The blade motor of a robotic mower sits in a round aluminium cup, 64.8 mm across, that slides 45 mm up and down to set the cutting height. This part guides it and keeps water and clippings out of the body. Take the underside of the body's floor as zero. The floor has a 71.1 mm hole with a collar up to +15, a seat 75 mm wide and 3.3 mm deep for an O-ring, and three bosses for 4.2 mm screws on a 90 mm circle, one of them at the front. The cup's sliding surface runs from −22 to +61 at the top setting. A lug 7 mm wide and 12 mm high sticks out behind the cup's rim, its top at +76 then; an adjusting screw pulls on it 46 mm off the axis. A root may push the blade sideways with 50 N, 86 mm below zero at the lowest setting. Four thousand a year.

An off-centre pull jams a short guide: with friction of 0.2, 2 × 0.2 × 46 / length must stay well below 1. The sleeve runs from −23 to +31, so the cup bears over about 40 mm at its lowest and the figure is 0.46. The 50 N push then gives about 130 N at the lower edge, a light load for plastic.

Acetal slides on aluminium without much grease and does not swell in the wet. The part is injection moulded with stock in its bore, which is then bored to 65 mm to give 0.2 mm of play over the whole length.

Near the bottom are two grooves, one for a felt wiper and above it one for an O-ring on the cup. A flange with three ears screws up against the floor and closes the O-ring seat. An 11 mm wide notch in the top lets the lug come down, which gains guide length.

The model, in build123d:

```python
"""Cup guide. Drawn from the underside of the body's floor: a long sleeve with a wiper and a seal in it, and a notch for the cup's lug."""

import math
from build123d import *

DRAFT, RIB_DRAFT = 1.0, 0.6  # degrees
RIB_SLOPE = math.tan(math.radians(RIB_DRAFT))
CLEAR = {2.9: 3.2, 3.5: 4.0, 4.2: 4.6}
FLOOR_Z = 111
HEIGHT_TRAVEL = 45
CUP_Z = 94
CUP_H = 93
CUP_SKIRT = 7
LUG_WEB = 7
LUG_H = 12
GUIDE_BORE, GUIDE_D, GUIDE_FOOT_D, GUIDE_FLANGE, GUIDE_PCD, GUIDE_T, GUIDE_LEAD = 65, 70.4, 72, 77, 90, 3.5, 1  # the cup slides in it with 0.2 of play
GUIDE_FOOT, GUIDE_TOP = CUP_Z - CUP_SKIRT + 1 - FLOOR_Z, CUP_Z + CUP_H - HEIGHT_TRAVEL - FLOOR_Z  # it bears over 40 at the lowest setting, and 54 from a third of the way up
WIPER, WELL_SEAL = (-21, 68.9, 3), (-12, 68.9, 3.3)  # grooves in the guide: place, root diameter and width
LEAD_OFFSET = 46


def peg(d, root_z, tip_z, slope=RIB_SLOPE):
    """A boss or core pin, d across at its tip."""
    height = abs(tip_z - root_z)
    seat = Plane((0, 0, root_z), x_dir=(1, 0, 0), z_dir=(0, 0, tip_z - root_z))
    return Solid.make_cone(d / 2 + height * slope, d / 2, height, seat) if slope else Solid.make_cylinder(d / 2, height, seat)


def bore(d, mouth_z, end_z, lead=0.5, slope=0):
    """A hole with a lead-in chamfer at its mouth; a long cored one narrows by its slope."""
    way, end_r = math.copysign(1, end_z - mouth_z), d / 2 - abs(end_z - mouth_z) * slope
    section = [(0, mouth_z - way), (d / 2 + lead, mouth_z - way), (d / 2 + lead, mouth_z), (d / 2, mouth_z + way * lead), (end_r, end_z), (0, end_z)]
    return Solid.revolve(Face(Wire.make_polygon([(r, 0, z) for r, z in section])), 360, Axis.Z)


def rib(x0, x1, y0, y1, root_z, tip_z):
    """A drafted rib or core blade, given at its tip."""
    grow = abs(tip_z - root_z) * RIB_SLOPE
    rims = [Wire.make_polygon([(x0 - g, y0 - g, z), (x1 + g, y0 - g, z), (x1 + g, y1 + g, z), (x0 - g, y1 + g, z)]) for g, z in ((grow, root_z), (0, tip_z))]
    return Solid.make_loft(rims, ruled=True)


def guide_notch():
    return rib(-LEAD_OFFSET, 0, -LUG_WEB / 2 - 2, LUG_WEB / 2 + 2, GUIDE_TOP + 1, GUIDE_TOP - LUG_H - 0.5)


with BuildPart() as guide:
    with BuildSketch():
        Circle(GUIDE_FLANGE / 2)
        with PolarLocations(GUIDE_PCD / 2 - 3, 3):
            SlotOverall(17, 11)
    extrude(amount=-GUIDE_T, taper=DRAFT)
    add([peg(GUIDE_FOOT_D, -1, GUIDE_FOOT), peg(GUIDE_D, 0, GUIDE_TOP)])
    add(bore(GUIDE_BORE, GUIDE_TOP, GUIDE_FOOT - 1, GUIDE_LEAD), mode=Mode.SUBTRACT)
    add([peg(root, z, z + width, 0) for z, root, width in (WIPER, WELL_SEAL)], mode=Mode.SUBTRACT)
    add(guide_notch(), mode=Mode.SUBTRACT)
    with PolarLocations(GUIDE_PCD / 2, 3):
        Hole(CLEAR[4.2] / 2)

result = guide.part
```
